We need the lower half of a carrier for a 2.5 inch drive bay, 20,000 a year, at low cost. Measure x back from the plug tip, y from the centreline, z up from the underside.

- Bay: x 0 to 100.45, width 69.85 ±0.25.
- M3 tray screws at x 14 and 90.6: in the sides at z 3, entering 3; underneath at y ±30.86, entering 2.5.
- Circuit board: underside z 5, cut clear of other fixings. M2 screws at (7, −22), (9.4, 29.4), (94.3, ±26.4).
- Plug below it: 44.4 wide about y 4.8, back to x 11.3, z 0.9 to 5.5.
- Lid plate, 96.6 x 67 x 1.2: underside z 11.3, M2.5 screws at x 4.4 and 96.4, y ±31.2. Side tabs at x 24.2, 10.2 wide, 1.3 out, lifted by fingernail.

Mating pushes the board back with 59 N. About 4 W arrives through the board, at x 30 to 91, y −18 to −6, and near (33, 30). Air flows lengthwise at 35 °C.

Thin walls, solid threads and a heat path in one cheap piece call for die-cast aluminium A380, painted. Everything draws up or down, so the die needs no slides: the plug opening cuts through floor and front wall, and the tab notches open upwards, with a 1 mm fingernail gap below the tabs.

Walls are 1 to 1.3 mm. The 3 mm floor has 13 air channels, 1.8 mm deep, which leave 1.2 mm of metal above them. The feet round the bottom tray holes block the outermost two, so 11 carry air. Two lands rise to z 5 and back the board where the heat arrives.

Corner posts stop the lid at z 11.3. Four bosses carry the board, and their M2 threads share the 59 N.

Each side tray hole runs into a bottom one, so a single boss of 3 mm radius holds both. Flat pads round the side holes, with only 0.5° of draft, keep the width at 69.7 mm where the tray bears. All threads are cut after casting.

The model, in FreeCAD:

```python
"""Base."""

import FreeCAD as App
import Part
from FreeCAD import Vector
from math import copysign, radians, tan

length = 100.4
width = 69.85
length_margin = 0.3
mount_d = 3
mount_xs = (14, 90.6)
side_hole_z, side_hole_depth = 3, 3.5  # screws enter 3
bottom_span = 61.72  # bottom holes
mount_mouth_d = 3.5
front_x, rear_x = 0.7, length - length_margin
case_l, case_x = rear_x - front_x, (rear_x + front_x) / 2
rim_z, parting_z = 12.5, 9.6
floor_z = 3
rim_wall = 1  # the least that the die fills
corner_r, edge_r, inner_r = 1.8, 0.3, 0.8
draft_rim, draft_out, draft_in, draft_pad = 1.5, 2.5, 3, 0.5
post_r, mouth_chamfer = 2.3, 0.15
post_thread, post_drill = 5, 6.5  # depths
boss_r, boss_fillet, boss_thread, boss_drill = 2.2, 0.5, 4, 4.6  # board bosses
side_pad_w = 8
mount_boss_r = 3
barrel_r, barrel_l = 2.4, 2.5  # roofs the side thread by 0.9, inside the board's relief
notch_x, notch_w, notch_z = 24.2, 11.4, 10.3
ledge_l, ledge_w = 14, 0.9
channel_count, channel_pitch, channel_w, channel_h, channel_draft = 13, 5.15, 3.6, 1.8, 12
blind_channel_x = 3.5  # the far channel begins behind the front wall
foot_r = 3.2  # round feet about the bottom holes
opening_w, opening_z = 45, 5.8
opening_l = 14
lid_t = 1.2
lid_r = 1.5
lid_z = rim_z - lid_t
lid_hole_span = (92, 62.4)
lid_screw_d = 2.5
lid_screw_pitch = 0.45
board_z = 5
board_screws = [(7, -22),
                (9.4, 29.4), (94.3, -26.4),
                (94.3, 26.4)]
screw_d = 2
screw_pitch = 0.4
plug_y = 4.8
card_y = -12.4
pad_w = 12
lower_pad_l = 60
lower_pad_x = 60.5
lands = [(lower_pad_x, card_y, lower_pad_l, pad_w), (33, 30, 11, 16)]
land_r = 1.5

origin = Vector(0, 0, 0)
x_axis, z_axis = Vector(1, 0, 0), Vector(0, 0, 1)


def lean(rise, angle):
    return rise * tan(radians(angle))


lid_holes = [(sx * lid_hole_span[0] / 2, sy * lid_hole_span[1] / 2) for sx, sy in ((-1, -1), (1, -1), (1, 1), (-1, 1))]
posts = [(case_x + x, y) for x, y in lid_holes]
bottom_holes = [(x, side * bottom_span / 2) for side in (-1, 1) for x in mount_xs[::side]]
side_pad_y = width / 2 - lean(parting_z - side_hole_z, draft_pad)
notches = [(notch_x, side * width / 2) for side in (-1, 1)]


def prism(points, direction):
    """A polygon swept along a vector."""
    points = [Vector(*p) for p in points]
    return Part.Face(Part.makePolygon(points + points[:1])).extrude(direction)


def cone_sector(x, y, z, r1, r2, height, start, angle):
    """Part of an upright cone, from the start angle on."""
    centre = Vector(x, y, z)
    return Part.makeCone(r1, r2, height, centre, z_axis, angle).rotated(centre, z_axis, start)


def edges_at(shape, z):
    """The edges that lie at level z."""
    return [edge for edge in shape.Edges if abs(edge.CenterOfMass.z - z) < 0.01]


def blocks(points, z, block_l, block_w, r, height, draft):
    """Drafted blocks with round corners, from level z up, or down if the height is negative."""
    (z0, in0), (z1, in1) = sorted([(z, 0), (z + height, lean(abs(height), draft))])
    half_l, half_w = block_l / 2, block_w / 2
    cx, cy = half_l - r, half_w - r
    along = prism(
        [(-cx, in0 - half_w, z0), (-cx, half_w - in0, z0), (-cx, half_w - in1, z1), (-cx, in1 - half_w, z1)],
        Vector(2 * cx, 0, 0),
    )
    across = prism(
        [(in0 - half_l, -cy, z0), (half_l - in0, -cy, z0), (half_l - in1, -cy, z1), (in1 - half_l, -cy, z1)],
        Vector(0, 2 * cy, 0),
    )
    corners = [
        cone_sector(x, y, z0, r - in0, r - in1, z1 - z0, start, 90)
        for x, y, start in ((cx, cy, 0), (-cx, cy, 90), (-cx, -cy, 180), (cx, -cy, 270))
    ]
    block = along.multiFuse([across] + corners).removeSplitter().Solids[0]
    return Part.makeCompound([block.translated(Vector(x, y, 0)) for x, y in points])


def slot_block(x, y, span, r, height, angle=0):
    """A drafted block on the floor with round ends, span apart between their centres."""
    top_r = r - lean(height, draft_in)
    half = span / 2
    middle = prism([(-half, -r, 0), (-half, r, 0), (-half, top_r, height), (-half, -top_r, height)], Vector(span, 0, 0))
    ends = [
        cone_sector(half, 0, 0, r, top_r, height, -90, 180),
        cone_sector(-half, 0, 0, r, top_r, height, 90, 180),
    ]
    block = middle.multiFuse(ends).removeSplitter().Solids[0]
    return block.rotated(origin, z_axis, angle).translated(Vector(x, y, floor_z))


def corner_blocks(points, r, height, reach=12):
    """Square blocks with round corners that run from round each point out into the nearest corner of the case."""
    shift = reach / 2 - r
    centres = [(x + copysign(shift, x - case_x), y + copysign(shift, y)) for x, y in points]
    return blocks(centres, floor_z, reach, reach, r, height, draft_in)


def make_room():
    """The inside of the base, round its posts, ledges, bosses and lands."""
    inset = rim_wall + lean(rim_z - parting_z, draft_rim)
    room = blocks([(case_x, 0)], rim_z, case_l - 2 * inset, width - 2 * inset, lid_r, floor_z - rim_z, draft_in)

    spread = lean(lid_z - floor_z, draft_in)
    room = room.cut(corner_blocks(posts, post_r + spread, lid_z - floor_z))
    room = room.cut(
        blocks(notches, floor_z, ledge_l + 2 * spread, 2 * (inset + ledge_w + spread), 1.2, lid_z - floor_z, draft_in)
    )

    boss_h = board_z - floor_z
    root_r = boss_r + lean(boss_h, draft_in)
    raised = [
        corner_blocks(board_screws[1:], root_r, boss_h),
        slot_block(0, board_screws[0][1], 2 * board_screws[0][0], root_r, boss_h),
    ]
    for x, y, land_l, land_w in lands:
        raised.append(blocks([(x, y)], floor_z, land_l, land_w, land_r, boss_h, draft_in))
    raised = Part.makeCompound(raised)
    room = room.cut(raised).removeSplitter()

    # Round the corners where the raised tops run into walls, posts and ledges, not their free edges
    outline = Part.makeCompound(edges_at(raised, board_z))

    def meets_wall(edge):
        middle = Part.Vertex(edge.discretize(3)[1])
        return middle.distToShape(outline)[0] > 0.01

    room = room.makeFillet(boss_fillet, [edge for edge in edges_at(room, board_z) if meets_wall(edge)])
    room = room.makeFillet(inner_r, edges_at(room, floor_z))

    mount_bosses = Part.makeCompound([
        slot_block(x, copysign(width / 2, y), width - bottom_span, mount_boss_r, boss_h, 90)
        for x, y in bottom_holes
    ])
    room = room.cut(mount_bosses.makeFillet(edge_r, edges_at(mount_bosses, board_z)))
    for side in (-1, 1):
        barrels = [
            Part.makeCylinder(barrel_r, barrel_l, Vector(x, side * width / 2, side_hole_z), Vector(0, -side, 0))
            for x in mount_xs
        ]
        room = room.cut(barrels)
    return room.removeSplitter()


def make_opening():
    """The plug's way through the floor and the front wall."""
    return blocks(
        [(0, plug_y)], 0, 2 * opening_l, opening_w + 2 * lean(opening_z, draft_in), 1.2, opening_z, draft_in
    )


def make_channels():
    """The air channels between the ribs under the floor."""
    channel_l = length + 2 * channel_w
    centres = []
    for i in range(channel_count):
        start = blind_channel_x if i == channel_count - 1 else -channel_w
        centres.append((start + channel_l / 2, (i - (channel_count - 1) / 2) * channel_pitch))
    channels = blocks(centres, 0, channel_l, channel_w, 1.2, channel_h, channel_draft)
    channels = channels.makeFillet(0.5, edges_at(channels, channel_h))
    # The seam of each foot faces sideways, clear of the channels
    foot = Part.makeCone(foot_r, foot_r + lean(channel_h, channel_draft), channel_h).rotated(origin, z_axis, 90)
    return channels.cut([foot.translated(Vector(x, y, 0)) for x, y in bottom_holes])


def make_casting():
    """The base as it leaves the die."""
    upper = blocks([(case_x, 0)], parting_z, case_l, width, corner_r, rim_z - parting_z, draft_rim)
    lower = blocks([(case_x, 0)], parting_z, case_l, width, corner_r, -parting_z, draft_out)
    casting = upper.fuse(lower).removeSplitter()
    casting = casting.makeFillet(edge_r, edges_at(casting, 0) + edges_at(casting, rim_z))

    # Flat pads round the side holes bear on the host's tray
    foot_y = width / 2 - lean(parting_z, draft_pad)
    pad_span = prism(
        [(0, -foot_y, 0), (0, foot_y, 0), (0, width / 2, parting_z), (0, -width / 2, parting_z)],
        Vector(length, 0, 0),
    )
    top = side_pad_w / 2
    bottom = top - lean(parting_z, draft_in)
    for x in mount_xs:
        y = -width / 2
        pad = prism(
            [(x - bottom, y, 0), (x + bottom, y, 0), (x + top, y, parting_z), (x - top, y, parting_z)],
            Vector(0, width, 0),
        ).common(pad_span)
        casting = casting.fuse(pad).removeSplitter()

    casting = casting.cut(make_room())
    # Notches for the lid's tabs, each with a recess under the tab for a fingernail
    for reach, z in ((rim_wall + ledge_w + 1, lid_z), (rim_wall, notch_z)):
        casting = casting.cut(blocks(notches, rim_z, notch_w, 2 * reach, edge_r, z - rim_z, draft_in))
        casting = casting.removeSplitter()
    return casting.cut(make_channels()).cut(make_opening()).removeSplitter()


def turned(points):
    """A tool turned about Z from its half profile."""
    points = [Vector(x, 0, z) for x, z in points]
    return Part.Face(Part.makePolygon(points + points[:1])).revolve(origin, z_axis, 360)


def tapped_hole(d, pitch, thread_depth, drill_depth):
    drill_r = (d - pitch) / 2
    return turned([
        (0, 0),
        (d / 2 + mouth_chamfer, 0),
        (d / 2, -mouth_chamfer),
        (d / 2, -thread_depth),
        (drill_r, -thread_depth),
        (drill_r, -drill_depth),
        (0, -drill_depth),
    ])


def mount_hole(depth):
    """A hole with a 90 degree mouth, cleared above the mouth too, as the side pads lean."""
    r, mouth_r = mount_d / 2, mount_mouth_d / 2
    return turned([
        (0, depth),
        (mouth_r, depth),
        (mouth_r, 0),
        (r, r - mouth_r),
        (r, -depth),
        (0, -depth),
    ])


base = make_casting()
lid_hole = tapped_hole(lid_screw_d, lid_screw_pitch, post_thread, post_drill)
base = base.cut([lid_hole.translated(Vector(x, y, lid_z)) for x, y in posts])
board_hole = tapped_hole(screw_d, screw_pitch, boss_thread, boss_drill)
base = base.cut([board_hole.translated(Vector(x, y, board_z)) for x, y in board_screws])
for side in (-1, 1):
    side_hole = mount_hole(side_hole_depth).rotated(origin, x_axis, -90 * side)
    base = base.cut([side_hole.translated(Vector(x, side * side_pad_y, side_hole_z)) for x in mount_xs])
bottom_hole = mount_hole(board_z).rotated(origin, x_axis, 180)
base = base.cut([bottom_hole.translated(Vector(x, y, 0)) for x, y in bottom_holes])

result = base.removeSplitter()
Part.show(result)
```
